This link joins a palletizing robot's shoulder and elbow and carries the harness between them.

Datum: shoulder axis, x to the elbow, y rearward, z = 0 on the shoulder reducer's output face, positive away from the turret.

- Shoulder output: Ø135; six M12 at radius 46, at 0°, ±33° and opposite; Ø6 pin at radius 29, 0°. An M6 screw's head, Ø10, stands 4 proud at its middle.
- Elbow output, x 585, z 0: Ø105; six M10 at radius 34, same angles; pin at radius 21. These screws also hold a stub shaft, Ø104 with Ø30 spigot, seated at z 17; a bell crank turns on it, its hub Ø84 from z 40 and its rear lever from z 67. An M5 screw's head stands 3 proud at the output's middle.
- Reducer cases end at z −5.
- Conduit plates, x by y: 96 × 54 at (165, 16), far side, with four M4 at 82 × 40; 56 × 62 at (421, 16), turret side, with four M4 at 44 × 50.
- Turret buffers, Ø40 × 40, radius 117, z −28, at 106° and 263° from forward: stop the arm at 9° and 126°, with 23 kN.
- A Ø16 rod, its axis at z 52, comes in to y 87. Its eye, Ø52 from z 38 to 66, is then at x 346.
- A forearm buffer, Ø30 × 40, strikes the front side at x 451, z 18, when the arms are 36° apart, with 5.7 kN.
- Grease plugs, M10 × 1: two over the shoulder output at radius 44, ±90°; one that feeds the elbow output at radius 40, 90°.
- Zeroing gauges, turret side: Ø8 holes at (141, 55), (157, 55) and (520, −30); M4 at y −13, x 468, 477, 486 and 498.

Peak torque is 1029 Nm. We need 400 a year.

The harness needs a hollow link, and the shoulder needs a light one. A cored sand casting in A356, aged to T6, gives both without hard tooling.

Walls are 8 mm. The section is about 135 mm deep, with a modulus of roughly 70 cm³, so 1029 Nm gives about 15 MPa. A run into a buffer is worse: 23 kN at radius 117 is 2.7 kNm, or up to 38 MPa, still far below the alloy's yield of some 165 MPa. Both conduit openings lie at y 16, near mid-depth, where bending stress is lowest.

Each reducer output enters a seat 3 mm deep. Both seats are cut in one set-up, which keeps the joint axes parallel. The faced lands round them run 2 mm from the reducer cases. Under the screws the floors are 17 mm thick, and open pockets on the far side admit the tools and the stub shaft.

An ear reaches down between the two buffers and meets one at each end of travel. Its root spreads into the hub to carry the 23 kN. A long bevel at the rear clears the rod even with the buffer fully pressed. Were it 3 mm higher beside the shoulder axis, it would miss the rod by under 1 mm, which is less than a sand casting can stray; this one leaves about 2 mm.

The part in CadQuery (millimetres):

```python
"""Upper arm. X and Y are the brief's; the shoulder reducer's output face, the brief's z = 0, lies at z = 73 here."""

import math
import cadquery as cq

LINK = 585  # shoulder axis to elbow axis
STOCK, DRAFT = 3, 1.5  # on machined faces of castings; degrees
COARSE = {3: 0.5, 4: 0.7, 5: 0.8, 6: 1, 8: 1.25, 10: 1.5, 12: 1.75, 16: 2}
CLEAR = {3: 3.4, 4: 4.5, 5: 5.5, 6: 6.6, 8: 9, 10: 11, 12: 13.5}
POINT = math.tan(math.radians(20))  # of a 140 degree drill, times its radius
LARGEST_DRILL = 25  # the hole for a larger tap is milled, with a flat floor
WAYS = {"+Y": (0, 1, 0), "+Z": (0, 0, 1), "-Z": (0, 0, -1)}


def polar(r, angle, about=(0, 0)):
    return about[0] + r * math.cos(math.radians(angle)), about[1] + r * math.sin(math.radians(angle))


def circle_of(d, count, start=0, about=(0, 0)):
    return [polar(d / 2, start + 360 * k / count, about) for k in range(count)]


def grid_of(w, h, about=(0, 0), turn=0):
    return [polar(b * h / 2, turn + 90, polar(a * w / 2, turn, about)) for a, b in ((1, 1), (-1, 1), (-1, -1), (1, -1))]


def belt(wheels, less=0):
    """The outline of a belt laid anticlockwise round wheels (x, y, r); a negative r presses it in. less: so much smaller all round."""
    wheels = [(cq.Vector(x, y), r - less) for x, y, r in wheels]
    runs = []
    for (a, ra), (b, rb) in zip(wheels, wheels[1:] + wheels[:1]):
        run = b - a
        heading = math.atan2(run.y, run.x) + math.asin((ra - rb) / run.Length)
        way = cq.Vector(math.cos(heading), math.sin(heading))
        out = cq.Vector(way.y, -way.x)
        runs.append((a + out * ra, b + out * rb, way))
    edges = []
    for (_, end, way), (start, far, _) in zip(runs[-1:] + runs[:-1], runs):
        if (end - start).Length > 1e-6:
            edges.append(cq.Edge.makeTangentArc(end, way, start))
        edges.append(cq.Edge.makeLine(start, far))
    return cq.Face.makeFromWires(cq.Wire.assembleEdges(edges))


def outline(*corners):
    """A polygon of corners (x, y) or (x, y, radius)."""
    points = [cq.Vector(*c[:2]) for c in corners]
    if sum(a.cross(b).z for a, b in zip(points, points[1:] + points[:1])) < 0:
        points, corners = points[::-1], corners[::-1]
    wheels = []
    for before, p, after, c in zip(points[-1:] + points[:-1], points, points[1:] + points[:1], corners):
        a, b, r = (before - p).normalized(), (after - p).normalized(), c[2] if len(c) > 2 else 0
        centre = p + (a + b).normalized() * (r / math.sin(a.getAngle(b) / 2)) if r else p
        wheels.append((centre.x, centre.y, math.copysign(r, b.cross(a).z)))
    return belt(wheels)


def drafted(face, start, end, taper=DRAFT):
    """Draws a face from z = start to z = end, narrowing by the draft."""
    base = face.moved(cq.Location(cq.Vector(0, 0, start)))
    return cq.Workplane(obj=cq.Solid.extrudeLinear(base, cq.Vector(0, 0, end - start), taper))


def disc(d, at=(0, 0)):
    return cq.Face.makeFromWires(cq.Wire.makeCircle(d / 2, cq.Vector(*at), cq.Vector(0, 0, 1)))


def panel(w, h, r, at=(0, 0), turn=0):
    return outline(*[(*p, r) for p in grid_of(w, h, at, turn)])


class Cut:
    """Like features, machined from one way into the face that lies at level on that axis; spots are given on the other two axes.
    kind: drill, tap, ream, sink (countersink), spot (flat-bottomed), seat (bored), ring (a round face) or flat (a face or pocket)."""

    def __init__(self, kind, way, level, spots, d=0, depth=0, pitch=0, through=0, lead=0, inner=0, size=(), turn=0, above=STOCK + 1):
        self.kind = kind
        self.way = way
        self.level = level
        self.spots = spots
        self.d = d
        self.depth = depth
        self.pitch = pitch  # of a fine thread
        self.through = through  # depth of the drill, where a tapped or reamed hole runs on
        self.lead = lead  # lead-in chamfer
        self.inner = inner  # ring: left standing inside this diameter
        self.size = size  # flat: length, width, corner radius
        self.turn = turn
        self.above = above  # metal over the level that the tool clears

    def point(self, u, v, level):
        return cq.Vector(*{"Y": (u, level, v), "Z": (u, v, level)}[self.way[1]])

    def places(self):
        x_dir = self.point(*polar(1, self.turn), 0)
        return [cq.Location(cq.Plane(self.point(*s, self.level), x_dir, cq.Vector(*WAYS[self.way]))) for s in self.spots]

    @property
    def step(self):
        return self.pitch or COARSE[self.d]

    @property
    def pilot(self):
        """Diameter and depth of the drill that goes before a tap or reamer."""
        if self.kind == "tap":
            return round(self.d - self.step + 0.01, 1), self.through or self.depth + 3 * self.step
        return self.d - 0.2, self.through or self.depth + 1

    def cutter(self):
        r, z, c = self.d / 2, -self.depth, self.lead
        if self.kind == "flat":
            return drafted(panel(*self.size), z, self.above, 0).val()
        mouth = [(0, self.above), (r + c, self.above)] + ([(r + c, 0), (r, -c)] if c else [])
        if self.kind in ("tap", "ream"):
            core, deep = self.pilot[0] / 2, -self.pilot[1]
            profile = mouth + [(r, z), (core, z), (core, deep), (0, deep - core * POINT * (2 * core <= LARGEST_DRILL))]
        elif self.kind == "drill":
            profile = mouth + [(r, z), (0, z - r * POINT)]
        elif self.kind == "sink":
            profile = mouth + [(r, z), (0, z - r)]
        elif self.kind == "ring":
            profile = [(self.inner / 2, self.above), (r, self.above), (r, 0), (self.inner / 2, 0)]
        else:
            profile = mouth + [(r, z), (0, z)]
        return cq.Workplane("XZ").polyline(profile).close().revolve(360, (0, 0), (0, 1)).val()


def machine(part, cuts):
    tools = [cutter.moved(place) for cut in cuts.values() for cutter in [cut.cutter()] for place in cut.places()]
    return part.cut(cq.Workplane("XY").newObject(tools))


CENTRE = [(0, 0)]


class Reducer:
    def __init__(self, body_d, out_d, bore, cranks, bolt, bolt_r, bolt_turns):
        self.body_d = body_d
        self.out_d = out_d
        self.bore = bore
        self.cranks = cranks
        self.bolt = bolt
        self.bolt_r = bolt_r
        self.bolt_turns = bolt_turns


SHOULDER_REDUCER = Reducer(160, 135, 36, 2, 12, 46, (-33, 0, 33))
ARM_REDUCER = Reducer(123, 105, 26, 2, 10, 34, (-33, 0, 33))
REGISTER = 3  # depth of the seat that centres each output
OUTPUT_DOWEL = (6, 16)  # a diamond pin: it clocks each output to its link, and the seat alone centres it


def bolt_spots(r, about=(0, 0)):
    return [polar(r.bolt_r, 360 * k / r.cranks + a, about) for k in range(r.cranks) for a in r.bolt_turns]


def dowel_spot(r, about=(0, 0)):
    return polar((r.bore / 2 + r.bolt_r - r.bolt / 2) / 2, 0, about)


PLUG_D, PLUG_PITCH, PLUG_L = 10, 1, 8  # grease plugs
SHOULDER_BUFFER_L = 40
PLATE_SINK = 2
PLATE_SCREW = 4
GLAND_PLATE, GLAND_SCREWS, GLAND_WINDOW = (62, 56, 5), (50, 44), 34
ZERO_PIN = 8


def grease_ports(way, level, spots, through, above=STOCK + 1):
    return Cut("tap", way, level, spots, PLUG_D, PLUG_L + 2, PLUG_PITCH, through, above=above)


def output_dowel(way, level, r, about=(0, 0)):
    return Cut("ream", way, level, [dowel_spot(r, about)], OUTPUT_DOWEL[0], OUTPUT_DOWEL[1] / 2, lead=0.3)


def plate_pocket(way, face, at, size, turn=0):
    return Cut("flat", way, face, [at], depth=PLATE_SINK, size=(size[0] + 1, size[1] + 1, size[2] + 0.5), turn=turn, above=1)


def plate_screws(way, level, spots):
    return Cut("tap", way, level, spots, PLATE_SCREW, 7.5, above=1)


EAR_TURN = 117
STOP_SPREAD = 20
UPPER_FACE, UPPER_PARTING, UPPER_CROWN, UPPER_FLOOR, UPPER_WALL, HEAD_R = 70, 75, 153, 90, 8, 68
UPPER_OUTLINE = [(0, 0, 85), (275, -748, -700), (LINK, 0, HEAD_R), (510, 665, -600), (180, -1109, 1200)]
UPPER_BACK = [(-95, 98), (25, 123, 30), (72, UPPER_CROWN, 30), (235, UPPER_CROWN, 600), (465, 134, 40), (545, 103, 40), (665, 101)]  # along, height
# Along, front, rear, and the heights at which the two bevels begin. The first two rear heights keep the hub about 2 from the rod with the shoulder's buffer fully pressed
UPPER_EAVES = [(-100, -95, 95, 130, 119), (20, -85, 86, 127, 110), (130, -64, 90, 124, 106), (230, -50, 90, 123, 99), (330, -50, 82, 115, 91), (440, -58, 69, 107, 97), (560, -67, 68, 106, 106), (670, -70, 70, 112, 112)]
UPPER_GLAND, UPPER_GLAND_TURN, UPPER_HATCH = (421, 16), 270, (165, 16)
HATCH, HATCH_SCREWS, HATCH_WINDOW, HATCH_Z = (96, 54, 6), (82, 40), (62, 36, 12), 155  # it carries the elbow of the shoulder's conduit
HUB_POCKET, HEAD_POCKET, UPPER_HOLLOW = 148, 114, (88, 508)
HUB_LAND, HEAD_LAND = SHOULDER_REDUCER.body_d, ARM_REDUCER.body_d + 3  # faced with the seats, where the side runs 2 from the reducers' cases
EAR_R, EAR_Z, EAR_ROOT_W, EAR_ROOT_Z = (99, 135), 28, 76, 102  # it meets the shoulder's buffers
ZERO_PAD, ZERO_PAD_Z = (486, -10), 65
STUB_SPIGOT = 30
ELBOW_WAY, ELBOW_FILLER_Z = 40, 81.5  # the grease goes in at the head's rear and along a crankshaft
UPPER_CUTS = {
    "hub land": Cut("ring", "-Z", UPPER_FACE, CENTRE, HUB_LAND + 4, inner=SHOULDER_REDUCER.out_d - 12),
    "head land": Cut("ring", "-Z", UPPER_FACE, [(LINK, 0)], HEAD_LAND + 4, inner=ARM_REDUCER.out_d - 16),
    "shoulder seat": Cut("seat", "-Z", UPPER_FACE, CENTRE, SHOULDER_REDUCER.out_d, REGISTER, lead=0.5),
    "elbow seat": Cut("seat", "-Z", UPPER_FACE, [(LINK, 0)], ARM_REDUCER.out_d, REGISTER, lead=0.5),
    "shoulder dowel": output_dowel("-Z", UPPER_FACE + REGISTER, SHOULDER_REDUCER),
    "elbow dowel": output_dowel("-Z", UPPER_FACE + REGISTER, ARM_REDUCER, (LINK, 0)),
    "stub bore": Cut("seat", "-Z", UPPER_FACE + REGISTER, [(LINK, 0)], STUB_SPIGOT, UPPER_FLOOR - UPPER_FACE + 1),
    "screw head room": Cut("spot", "-Z", UPPER_FACE + REGISTER, CENTRE, 16, 6),
    "shoulder bolts": Cut("drill", "-Z", UPPER_FACE + REGISTER, bolt_spots(SHOULDER_REDUCER), CLEAR[12], 22),
    "elbow bolts": Cut("drill", "-Z", UPPER_FACE + REGISTER, bolt_spots(ARM_REDUCER, (LINK, 0)), CLEAR[10], 22),
    "elbow grease way": Cut("drill", "-Z", UPPER_FACE + REGISTER, [(LINK, ELBOW_WAY)], 6, ELBOW_FILLER_Z - UPPER_FACE - REGISTER),
    "gland pocket": plate_pocket("-Z", UPPER_FACE, UPPER_GLAND, GLAND_PLATE, UPPER_GLAND_TURN),
    "gland screws": plate_screws("-Z", UPPER_FACE + PLATE_SINK, grid_of(*GLAND_SCREWS, UPPER_GLAND, UPPER_GLAND_TURN)),
    "elbow zero holes": Cut("tap", "-Z", ZERO_PAD_Z, [(ZERO_PAD[0] + u, ZERO_PAD[1] - 3) for u in (-18, -9, 0, 12)], 4, 7, above=1),
    "shoulder zero holes": Cut("ream", "-Z", UPPER_FACE, [(141, 55), (157, 55), (520, -30)], ZERO_PIN, 8, above=1),
    "hub floor": Cut("spot", "+Z", UPPER_FLOOR, CENTRE, 124),
    "head floor": Cut("spot", "+Z", UPPER_FLOOR, [(LINK, 0)], HEAD_POCKET - 8),
    "stub lead-in": Cut("sink", "+Z", UPPER_FLOOR, [(LINK, 0)], STUB_SPIGOT + 2),
    "shoulder ports": grease_ports("+Z", UPPER_FLOOR, circle_of(2 * 44, 2, 90), 19),
    "hatch face": Cut("flat", "+Z", HATCH_Z, [UPPER_HATCH], size=(HATCH[0] + 16, HATCH[1] + 16, 11)),
    "hatch screws": plate_screws("+Z", HATCH_Z, grid_of(*HATCH_SCREWS, UPPER_HATCH)),
    "elbow filler": grease_ports("+Y", HEAD_R - 0.5, [(LINK, ELBOW_FILLER_Z)], HEAD_R - ELBOW_WAY + 8, 1),
}


def upper_body(wall):
    """The arm's solid shape, so much smaller all round: drafted sides, two long bevels and a back that falls toward both joints."""
    pitch = math.tan(math.radians(41))
    roofs = []
    for x, front, rear, *eaves in UPPER_EAVES:
        a, b = [z - 1.35 * wall for z in eaves]
        section = [
            (front - 25, 40),
            (rear + 25, 40),
            (rear + 25, b - 25 * pitch),
            ((front + rear + (b - a) / pitch) / 2, (a + b + (rear - front) * pitch) / 2),
            (front - 25, a - 25 * pitch),
        ]
        roofs.append(cq.Wire.makePolygon([cq.Vector(x, y, z) for y, z in section], close=True))
    back = outline((UPPER_BACK[0][0], 50), *[(p[0], p[1] - wall, *p[2:]) for p in UPPER_BACK], (UPPER_BACK[-1][0], 50))
    return (
        drafted(belt(UPPER_OUTLINE, wall), max(UPPER_PARTING, UPPER_FACE + wall), UPPER_CROWN + 5)
        .intersect(cq.Workplane(obj=cq.Solid.makeLoft(roofs)))
        .intersect(drafted(back, -120, 120, 0).rotate((0, 0, 0), (1, 0, 0), 90))
    )


def upper_skin():
    underside = drafted(belt(UPPER_OUTLINE), UPPER_PARTING, UPPER_FACE).faces("<Z").edges().fillet(4)
    skin = (
        upper_body(0)
        .union(underside)
        .union(drafted(panel(HATCH[0] + 3, HATCH[1] + 3, 8, UPPER_HATCH), UPPER_CROWN - 12, HATCH_Z + STOCK))
        .union(drafted(panel(50, 19, 6, ZERO_PAD), UPPER_FACE + 1, ZERO_PAD_Z))
    )
    for d, at in ((HUB_LAND, 0), (HEAD_LAND, LINK)):
        skin = skin.union(drafted(disc(d, (at, 0)), UPPER_FACE + 1, UPPER_FACE - STOCK))

    reach = SHOULDER_BUFFER_L / 2 - UPPER_PARTING * math.tan(math.radians(DRAFT))
    ear = [(r, r * math.tan(math.radians(STOP_SPREAD)) - reach / math.cos(math.radians(STOP_SPREAD)), 4) for r in (EAR_R[0], EAR_R[1] - 1)]
    root = outline((70, -EAR_ROOT_W / 2, 2), (EAR_R[1], -ear[1][1] - 1, 5), (EAR_R[1], ear[1][1] + 1, 5), (70, EAR_ROOT_W / 2, 2))
    for face, end in (
        (outline(*[(x, -y, r) for x, y, r in ear], *ear[::-1]), EAR_Z),
        (root, EAR_ROOT_Z),
        (root, UPPER_FACE + 0.5),
    ):
        skin = skin.union(drafted(face, UPPER_PARTING, end).rotate((0, 0, 0), (0, 0, 1), EAR_TURN))

    for d, at in ((HUB_POCKET, 0), (HEAD_POCKET, LINK)):
        pocket = (
            cq.Workplane("XZ", origin=(at, 0, 0))
            .polyline([(0, UPPER_FLOOR + STOCK), (d / 2 - 1, UPPER_FLOOR + STOCK), (d / 2 + 1, 170), (0, 170)])
            .close()
            .revolve(360, (0, 0), (0, 1))
            .faces("<Z")
            .edges()
            .fillet(2.5)
        )
        skin = skin.cut(pocket)
    return skin


def upper_room():
    """The harness runs through the hollow"""
    hollow = cq.Workplane("XY", origin=(UPPER_HOLLOW[0], -100, 60)).box(UPPER_HOLLOW[1] - UPPER_HOLLOW[0], 200, 110, centered=False)
    room = upper_body(UPPER_WALL).faces("<Z").edges().fillet(4).intersect(hollow)
    for at, size, turn in ((UPPER_GLAND, (72, 66, 10), UPPER_GLAND_TURN), ((149, 55), (36, 20, 9), 0), (ZERO_PAD, (56, 22, 9), 0)):
        room = room.cut(drafted(panel(*size, at, turn), 60, UPPER_FACE + 13, 0))
    return (
        room.cut(drafted(panel(HATCH[0] + 2, HATCH[1] + 2, 8, UPPER_HATCH), HATCH_Z - 12, HATCH_Z + 8, 0))
        .union(drafted(disc(GLAND_WINDOW, UPPER_GLAND), UPPER_FACE - 5, UPPER_FACE + 20, 0))
        .union(drafted(panel(*HATCH_WINDOW, UPPER_HATCH), HATCH_Z - 20, HATCH_Z + 8, 0))
    )


arm = upper_skin().cut(upper_room())

result = machine(arm, UPPER_CUTS)
```
